At the end of its outward stroke, an air cylinder's piston needs a soft stop in the front cover.

- The cover offers a recess 14 mm across and 2.5 mm deep, with an undercut 15 mm across and 1.3 mm wide at its floor. The stop must stay in by itself.
- The piston seals in a 20 mm bore. Its flat face, 19.6 mm across, has to come to rest 1.25 mm before the cover's end face.
- A 7.96 mm rod slides through the middle. All the air for the return stroke passes between rod and stop and needs at least 12.6 mm².
- Each blow brings 0.27 J, with up to 314 N of air thrust behind it.
- From rest against the stop, the piston must start back at 0.5 bar, against about 12 N of drag.
- Greased surroundings; 20,000 a year.

Starting at 0.5 bar shapes the face. If the piston lay on a plain ring, air would reach only 30 mm² round the rod and push with 1.5 N. Four notches, 1.5 mm wide and as deep as the ring stands proud, let it out to the rim. It then has at least 210 mm² to push on, or 11 N, and up to 264 mm², or 13 N, once it seeps under the ring's face. The drag of 12 N lies between, so the start is to be tested.

The hole is 9.5 mm, so the 21 mm² left round the rod exceed the 12.6 mm² that the air needs. The ring is 3.75 mm long: 2.5 mm in the recess and 1.25 mm proud. A 14.8 mm foot, 1.15 mm thick, buttons into the undercut and catches by 0.4 mm all round, so no glue is needed.

Urethane of 95 Shore A is tough enough to take the blows and bends enough to button in. I estimate that it is pressed in by about 1 mm at the rated blow, which is to be tested. It is injection moulded.

The part in CadQuery (millimetres):

```python
"""Front bumper. Its foot lies on z = 0, the recess's floor; the cover's end face is at z = 2.5, with the piston beyond it."""

import cadquery as cq

EDGE = 0.3  # broken edges and small lead-ins
RECESS_D = 14  # bumper recess
RECESS_L = 2.5
UNDERCUT_D = 15  # takes the bumper's foot
UNDERCUT_W = 1.3
FRONT_BUMPER_ID = 9.5
BUMPER_PROUD = 1.25  # 0.27 J at 10 bar presses 95 Shore A urethane in by about 1
BUMPER_FOOT_D = UNDERCUT_D - 0.2
BUMPER_FOOT_T = UNDERCUT_W - 0.15
BUMPER_NOTCHES = 4  # let the air reach the whole piston while it lies on the bumper
BUMPER_NOTCH_W = 1.5
BUMPER_L = RECESS_L + BUMPER_PROUD

inner_d = FRONT_BUMPER_ID

bumper = (
    cq.Workplane("XY")
    .circle(BUMPER_FOOT_D / 2)
    .extrude(BUMPER_FOOT_T)
    .faces("<Z")
    .edges()
    .chamfer(EDGE)
    .faces(">Z")
    .workplane()
    .circle(RECESS_D / 2)
    .extrude(BUMPER_L - BUMPER_FOOT_T)
    .faces(">Z")
    .workplane()
    .hole(inner_d)
    .faces(">Z")
    .edges()
    .chamfer(EDGE)
)

notches = (
    cq.Workplane("XY")
    .workplane(offset=RECESS_L)
    .polarArray(RECESS_D / 2, 45, 360, BUMPER_NOTCHES)
    .rect(RECESS_D - inner_d + 1, BUMPER_NOTCH_W)
    .extrude(BUMPER_PROUD)
)

result = bumper.cut(notches)
```
